Behind each sliding block of a vehicle's bumper, a fixed support has to seat the return spring and hold a switch; sizes run from the foot of the block's front face, on the base plate, with x forward. The spring, 14 mm outside, spans from the block's back at x = -30 to x = -71, around an 8 mm shouldered rod 26 mm up that slides through the support and pulls on it at rest. The block, flagged from x = -30 to -22 and 19 mm out on both sides, moves back 13 mm on a carriage 27 mm wide; an M8 switch must face one flag at x = -23, 21 mm up, with a 0.8 mm gap, on the left or the right depending on the place. The bumper moves with the block: pushed fully back, its underside is 35 mm above the base plate at x = -15, and rises backward at 21°. The base plate has M4 threads at x = -89, 7 mm to each side, the spring pushes with 12 to 22 N, and 800 supports are needed a year.

With 22 N at most, stiffness matters only for the switch's 0.8 mm gap, and 3 mm DC01 sheet, cut by laser and folded, is enough.

The back wall stands at x = -71, where the spring ends, and has a 9 mm hole for the 8 mm rod. A foot 26 mm wide folds backward from it, so its two screws lie clear of spring and block and are reached from above.

Two wings fold forward, 54 mm apart inside, and pass the carriage and both flags. Each has an 8.5 mm hole at x = -23, so the same piece serves left and right, with the switch in whichever wing is needed. The switch's own thread sets the gap. The wings start 12 mm above the base plate, and their upper front corners are cut off on a slant to make room for the bumper.

The part in CadQuery (millimetres):

```python
"""Bumper bracket. It seats the spring and stops the shoulder screw. Either wing takes the switch, so it fits either side."""

import cadquery as cq

GROUND_CLEARANCE = 25
CLEAR = {3: 3.4, 4: 4.5, 5: 5.5, 6: 6.6, 8: 9, 10: 11, 12: 13.5}
BASE_T = 6
BASE_TOP = GROUND_CLEARANCE + BASE_T
SHELF_SCREW_Z = 57
BUMPER_Z = SHELF_SCREW_Z - BASE_TOP
CARRIER = 30
CARRIER_FLAG_L = 8
SHOULDER_D = 8
SHOULDER_L = 50
BUMPER_BUFFER = 6
BRACKET_T, BRACKET_Y, BRACKET_Z, BRACKET_FOOT, BRACKET_SCREWS = 3, 30, (12, 36), (-97, 26), [(-89, -7), (-89, 7)]
BUMPER_SPRING_FITTED = SHOULDER_L - BUMPER_BUFFER - BRACKET_T
BRACKET_X = -CARRIER - BUMPER_SPRING_FITTED  # the face that the spring stands on
BUMPER_SWITCH_AT = (CARRIER_FLAG_L - CARRIER - 1, 21)


def block(x, y, z):
    """A block between two x and two z, with its width y centred."""
    return cq.Workplane("XY", origin=(x[0], 0, z[0])).box(x[1] - x[0], y, z[1] - z[0], centered=(False, True, False))


back, (low, high), (switch_x, switch_z) = BRACKET_X - BRACKET_T, BRACKET_Z, BUMPER_SWITCH_AT
tip = switch_x + 8

wings = (
    block((back, tip), 2 * BRACKET_Y, (low, high))
    .edges("|Z and <X").fillet(2 * BRACKET_T)
    .cut(block((BRACKET_X, tip), 2 * (BRACKET_Y - BRACKET_T), (low, high)).edges("|Z and <X").fillet(BRACKET_T))
)
foot = (
    block((BRACKET_FOOT[0], BRACKET_X), BRACKET_FOOT[1], (0, low))
    .edges("|Y and >X and <Z").fillet(2 * BRACKET_T)
    .cut(block((BRACKET_FOOT[0], back), BRACKET_FOOT[1], (BRACKET_T, low)).edges("|Y and >X and <Z").fillet(BRACKET_T))
)

wing_cuts = (
    cq.Workplane("XZ")
    .polyline([(tip - 30, high), (tip, high - 6), (tip, high)]).close()  # room for the bumper when it is pushed back
    .moveTo(switch_x, switch_z).circle(8.5 / 2)
    .extrude(BRACKET_Y, both=True)
)
shoulder_hole = cq.Workplane("YZ", origin=(BRACKET_X, 0, BUMPER_Z)).circle((SHOULDER_D + 1) / 2).extrude(-BRACKET_T)
screw_holes = cq.Workplane("XY").pushPoints(BRACKET_SCREWS).circle(CLEAR[4] / 2).extrude(BRACKET_T)

result = wings.union(foot).cut(wing_cuts).cut(shoulder_hole).cut(screw_holes)
```
